The top of an expulsion fuse tube has to be closed so that all the gas leaves at the bottom. The same part clamps the head of the fuse link, and a lineman removes it with a spanner for every new link.

It screws onto a brass neck with an M22 × 1.5 male thread. From the neck's top, the first 7.5 mm is threaded, then comes a 2.5 mm relief, and 10 mm down is the flat top of a 30 mm ferrule. The link's head lies on the neck: a washer 19 mm in diameter and 0.76 mm thick, with a button 12.7 mm in diameter and 2 mm high on top. The button must be squeezed hard, as 100 A passes from it into the neck. Outdoors; 20,000 a year.

The floor of the cap must reach the button before the skirt reaches the ferrule, or the link stays loose. Washer and button stand 2.76 mm above the neck. With a bore 11.8 mm deep, the skirt then ends 9 mm down and stays about 1 mm clear of the ferrule.

All 7.5 mm of the neck's thread lies inside the cap, five pitches less the lead-in. The last 2.5 mm of the bore is left as thread relief.

The skirt is 26 mm in diameter, 2 mm thick outside the thread's major diameter. Above the bore 8.7 mm of solid brass closes the tube. The top 6 mm is reduced to 22 mm in diameter and has two flats for a 17 mm spanner.

It is a round part with an internal thread, so I turn it from free-cutting brass bar and mill only the flats. Brass on brass also unscrews after years outdoors, where steel would rust in place.

The part in build123d (millimetres):

```python
"""Cap. Its open end is at z = 0 and its crown is up; screwed home, the neck's top is at z = 9.04."""

from build123d import *

NECK_D = 22
CAP_D, CAP_SKIRT, CAP_L, CROWN_D, CROWN_FLATS = 26, 14.5, 20.5, 22, 17
CAP_DEPTH = 11.8
STANDING = (Align.CENTER, Align.CENTER, Align.MIN)

with BuildPart() as cap:
    Cylinder(CAP_D / 2, CAP_SKIRT, align=STANDING)
    chamfer(cap.edges().filter_by(GeomType.CIRCLE), 0.5)
    Cylinder(CROWN_D / 2, CAP_L, align=STANDING)
    chamfer(cap.edges().sort_by(Axis.Z)[-1], 0.5)
    Hole(NECK_D / 2, CAP_DEPTH)
    with Locations((0, 0, CAP_SKIRT)), GridLocations(0, CROWN_FLATS + CAP_D, 1, 2):
        Box(CAP_D, CAP_D, CAP_L, align=STANDING, mode=Mode.SUBTRACT)

result = cap.part
```
